This part closes the left end of a mower's electrical box and lets in cooling air; 800 are needed a year. Measured from the box's lower front outside corner, the tray that it closes is 154 mm long, with 4 mm outside radii at the floor. The lid's underside is 206 mm up, level for 49.5 mm, then falls at 27 degrees; a foam strip squeezed to 4 mm must fit below it. A 60 mm fan with four M4 screws on a 50 mm square sits inside, centred 108 mm back and 114 mm up, with a filter hood outside. A 22 × 6 mm lid tab joins the inner face at the sloping edge, 60 mm back. A 4 mm frame plate joins the outer face along the front edge, up to 144 mm, and braces the track frame on side slopes. Rain and grass dust surround the box.

The plate must carry welds on both faces, seat a seal and pass air. I use 2 mm S235, which welds readily to the tray and needs only a laser-cut outline, with no bends.

The top edge runs 4 mm below the lid, level and then at 27 degrees, so the foam is squeezed evenly. The plate is 202 mm high in front and about 148 mm at the rear. Its lower corners have the tray's 4 mm radius, so the weld follows one continuous edge.

One large fan opening would leave the fan's hub and blades uncovered if the hood were lost. Instead there are 22 holes of 6 mm, eight on a 13 mm radius and fourteen on 23 mm. They give 620 mm² of opening and leave about 4 mm of metal between holes. Four 4.5 mm holes take the fan's screws.

CAD program (FreeCAD, mm):

```python
"""Box end left. The fan blows in through it and along the controllers; the air leaves through the floor.

The box's lower front outside corner is at x = 1, y = 380, z = 216; x points outward, y to the rear and z up.
"""

from math import cos, pi, radians, sin, tan
import FreeCAD as App
import Part
from FreeCAD import Vector

CLEAR = {3: 3.4, 4: 4.5, 6: 6.6, 8: 9, 10: 11}  # clearance holes, ISO 273
FRAME_REAR = 380
COVER_Z = 424
BOX_T = 2
BOX_FLOOR = 216
BOX_REAR = 534
LID_KNEE = 430
LID_ANGLE = 27
LID_GAP = 4
FAN_Y = 488
FAN_Z = 330
FAN_PITCH = 50


def slope_z(y, below=0):
    """The height of the lid's slope at y, or of a plane so far under it."""
    return COVER_Z - (y - LID_KNEE) * tan(radians(LID_ANGLE)) - below / cos(radians(LID_ANGLE))


def grille():
    """The holes behind a filter hood, and those of its screws."""
    holes = [(y, z, CLEAR[4] / 2) for y in (-FAN_PITCH / 2, FAN_PITCH / 2) for z in (-FAN_PITCH / 2, FAN_PITCH / 2)]
    for r, count in ((13, 8), (23, 14)):
        for i in range(count):
            angle = 2 * pi * i / count
            holes.append((r * cos(angle), r * sin(angle), 3))
    return [Part.makeCylinder(radius, BOX_T + 2, Vector(-BOX_T / 2 - 1, FAN_Y + y, FAN_Z + z), Vector(1, 0, 0))
            for y, z, radius in holes]


def under_lid(below):
    """The line that runs so far under the lid's top: its front end, its knee and its rear end."""
    return [(FRAME_REAR, COVER_Z - below), (LID_KNEE - below * tan(radians(LID_ANGLE / 2)), COVER_Z - below), (BOX_REAR, slope_z(BOX_REAR, below))]


def box_end_outline():
    corners = under_lid(BOX_T + LID_GAP) + [(BOX_REAR, BOX_FLOOR), (FRAME_REAR, BOX_FLOOR)]
    points = [Vector(-BOX_T / 2, y, z) for y, z in corners]
    return Part.Face(Part.makePolygon(points + points[:1]))


part = box_end_outline().extrude(Vector(BOX_T, 0, 0))

# the two lower corners, rounded
lower = [e for e in part.Edges if abs(e.CenterOfMass.x) < 0.01 and abs(e.CenterOfMass.z - BOX_FLOOR) < 0.01]
part = part.makeFillet(2 * BOX_T, lower)

result = part.cut(grille())
Part.show(result)
```
